Two of these members cross the tool frame of a crop-straddling carrier and hold its battery tray.

- Each spans 1,152 mm between two side rails of 40 mm square section and lies level with them, top and bottom.
- Customers' tool clamps fit 40 mm square bar.
- A flat tray of 2 mm sheet lies on top. M6 screws hold it, at 290 and 186 mm left of the middle and 400 mm right of it. The screws go in from above, and nothing can be held from below.
- Load: up to 14 kg from tray and battery, and in the worst case a 100 kg payload at mid-span.
- The finished frame is coated and stands in the rain.
- Quantity: 60 a year.

Clamps and rails fix the outside at 40 × 40 mm, which leaves the wall to choose. With 2 mm the section modulus is 3.47 cm³. The payload at mid-span gives 981 × 1,152 / 4 = 283 N m, or 81 MPa, and the tray adds at most 12 MPa. That suits plain S235 tube, sawn square to 1,152 mm and welded between the rails.

A 2 mm wall is too thin for a loaded M6 thread, and there is no access behind it. So the upper wall gets three 9 mm holes for rivet nuts. Each is countersunk to 10 mm, which lets the nut's head sit flush and the tray lie flat.

The same holes let hot air out during welding, so the tube needs no separate vent. They are plugged while the frame is coated.

Rain creeps in past the tray screws and through the open rivet nuts. With holes in the upper wall alone, it would stay inside and rust the bare wall. So a 6 mm hole through the lower wall drains the tube. It sits 200 mm right of the middle, where the payload bends the tube a third less than at mid-span. This hole stays open once the frame is coated.

CAD program (FreeCAD, mm):

```python
"""Tray tube."""

import FreeCAD as App
import Part
from FreeCAD import Vector

SIDES = (-1, 1)
WIDTH, LENGTH = 1600, 1350
TUBE, TUBE_WALL, TUBE_R = 40, 2, 4
VENT = 6  # lets out the hot air of welding, and water
BAY = 224  # over the two rails of a side
CROSS_Y = [TUBE / 2 + (LENGTH - TUBE) * k / 4 for k in (1, 2, 3)]
CROSS_TUBE_L = WIDTH - 2 * BAY
RIVET_NUT_HEAD = 10
RIVET_NUT_HOLE = 9
CONTROLLER_HOLES = (104, 120)
CONTROLLERS = [(-238, CROSS_Y[1] - CONTROLLER_HOLES[1] / 2, 0), (386, 487, 180)]  # x, y, turn
CONTROLLER_SCREWS = [(x + i * CONTROLLER_HOLES[0] / 2, y + j * CONTROLLER_HOLES[1] / 2) for x, y, _ in CONTROLLERS for j in SIDES for i in SIDES]
RIVET_X = (CONTROLLER_SCREWS[2][0], CONTROLLER_SCREWS[3][0], 400)


def rod(d, z0, z1, at=(0, 0)):
    return Part.makeCylinder(d / 2, z1 - z0, Vector(*at, z0))


def rounded_bar(length, width, radius):
    bar = Part.makeBox(length, width, width, Vector(-length / 2, -width / 2, -width / 2))
    return bar.makeFillet(radius, [e for e in bar.Edges if e.BoundBox.XLength > length / 2])


def square_tube(length, holes):
    tube = rounded_bar(length, TUBE, TUBE_R).cut(rounded_bar(length, TUBE - 2 * TUBE_WALL, TUBE_R - TUBE_WALL))
    for x, face, d in holes:
        tube = tube.cut(rod(d, *((0, TUBE) if face == "+Z" else (-TUBE, 0)), (x, 0)))
        if d == RIVET_NUT_HOLE:
            # 90 degree countersink, as deep as its radius
            sink_r = RIVET_NUT_HEAD / 2
            tube = tube.cut(Part.makeCone(0, sink_r, sink_r, Vector(x, 0, TUBE / 2 - sink_r)))
    return tube


result = square_tube(CROSS_TUBE_L, [(x, "+Z", RIVET_NUT_HOLE) for x in RIVET_X] + [(WIDTH / 8, "-Z", VENT)])  # the last hole drains it
Part.show(result)
```
